I need the piece that ends the turning travel of a robot's base joint. It sits under a rotating aluminium housing and runs into a fixed lug. Measure radii from the joint's axis and heights from the housing's underside.

The housing has a reamed 14 mm bore, 23 deep, at radius 128, and an M6 thread, 14 deep, at radius 142 on the same radial line. The lug is 13 mm thick, spans radius 110 to 135 and starts 1.5 below the housing. Its supporting ledge is 17.5 below, and the fixed column reaches radius 117. Neither may be touched in passing.

A urethane pad, 28 x 14 x 3, gets glued to each striking side. First contact should come about 172° from mid-travel; the lug is at 180°. The drive can push with 9.5 kN either way, about 8 mm below the housing. It's outdoors of the seals, so it gets wet. 400 a year.

The 9.5 kN push comes sideways, and one M6 screw shouldn't take it. I mill a shank in one piece with the block: 13.96 mm in diameter and 22 long, to fit the 14 mm bore. Its shear stress is 9500 / 153 = 62 MPa. If it also took all the bending, 9500 × 8 / 267 gives about 285 MPa, so I choose 42CrMo4 over plain steel. The screw only holds the block up and stops it from turning; its head is sunk 7 mm.

The body is 30 × 15 × 15 mm, from radius 120 to 150. That clears the column by 3 mm and the ledge by 2.5, and overlaps the lug by 15. The flanks are just large enough for the pads. Half the block, a pad and half the lug add up to 17 mm, which at radius 127.5 is 7.7°, so contact comes at about 172°.

It is milled from sawn bar and blackened, which is only light protection in the wet; an oiled surface helps. Glue doesn't hold on oil, though, so the flanks are degreased before the pads go on, and the block is oiled only once the glue has set.

CAD program (CadQuery, mm):

```python
"""Stop block. Its shank takes the blow into the housing; the screw holds it in and keeps it from turning.

The joint's axis is x = y = 0, and the block lies toward -x. z = 0 is its lower face, 15 below the housing's underside; z runs up.
"""

import cadquery as cq

PLAY = 0.04
LEAD_IN = 0.6

CLEARANCE = 6.6
RECESS, SUNK = 11, 7

STOP_SHANK, J1_STOP_SCREWS = (-128, 14, 22), [(-142, 0)]  # the block's shank in the housing's bore: x, diameter, length

STOP_X, STOP_HALF, STOP_HIGH = (-150, -120), 7.5, 15

blank = (
    cq.Workplane("XY")
    .center(sum(STOP_X) / 2, 0)
    .rect(STOP_X[1] - STOP_X[0], 2 * STOP_HALF)
    .extrude(STOP_HIGH)
)

shank = (
    cq.Workplane("XY", origin=(STOP_SHANK[0], 0, STOP_HIGH))
    .circle((STOP_SHANK[1] - PLAY) / 2)
    .extrude(STOP_SHANK[2])
    .faces(">Z")
    .edges()
    .chamfer(LEAD_IN)
)

result = (
    blank.union(shank)
    .faces("<Z")
    .workplane(origin=(0, 0, 0))
    .pushPoints(J1_STOP_SCREWS)
    .cboreHole(CLEARANCE, RECESS, SUNK)
)
```
